Inside each sealed wheel drive of a rover, a 3 mm rod turns with the wheel at up to 34 rpm, and this piece fixes an encoder magnet, 6 mm in diameter and 2.5 mm thick, to the rod's end. Taking that end as datum, the magnet must sit directly on it and in line with it, with its free face 2.5 mm beyond and another 2.5 mm short of the sensor's circuit board; the hollow motor shaft from which the rod emerges turns fifty times faster and ends 5.5 mm behind the datum, and a fixed wall round the rod has a 15 mm hole. The space is dry, the load is only the magnet's own weight, the magnet's field must not be disturbed, and eight are needed a year.

The sensor reads the field's direction, so the holder must not be magnetic and must keep the magnet centred. Brass meets the first need and turns cleanly.

Both seats are cut from one side in one chucking, which puts them on one axis: 3.05 mm for the rod, drilled, and 6.05 mm for the magnet, bored to a flat floor. The 0.05 mm of play leaves room for adhesive, which is enough where there is no torque to carry.

The magnet's seat is exactly 2.5 mm deep, so with the magnet's back on the rod's end its face is flush with the rim. That sets the distance to the board without measuring. The rod's seat is 4.5 mm long for a straight bond, and ends 1 mm short of the motor shaft, which spins fifty times faster. An outside diameter of 9 mm leaves 3 mm all round in the fixed wall's hole.

The model, in FreeCAD:

```python
"""Magnet holder. z runs along the rod, from the magnet toward the motor shaft; the rod's end, the datum, is at z = -16, and the magnet's free face at -18.5."""

import FreeCAD as App
import Part
from FreeCAD import Vector

ANGLE_ROD, MAGNET, MAGNET_S, MAGNET_HOLDER = (3, 80), (6, 2.5), -18.5, (9, 7)  # a rod through the rotor turns the encoder's magnet with the wheel

edge = 0.3
MAGNET_SEAT, ANGLE_ROD_SEAT = MAGNET[0] + 0.05, ANGLE_ROD[0] + 0.05
base = Vector(0, 0, MAGNET_S)

# Square outside corners are broken by edge
holder = Part.makeCylinder(MAGNET_HOLDER[0] / 2, MAGNET_HOLDER[1], base)
holder = holder.makeChamfer(edge, [e for e in holder.Edges if isinstance(e.Curve, Part.Circle)])

rod_bore = Part.makeCylinder(ANGLE_ROD_SEAT / 2, MAGNET_HOLDER[1], base)
magnet_bore = Part.makeCylinder(MAGNET_SEAT / 2, MAGNET[1], base)  # the magnet's back stops on the rod's end

result = holder.cut(rod_bore).cut(magnet_bore)
Part.show(result)
```
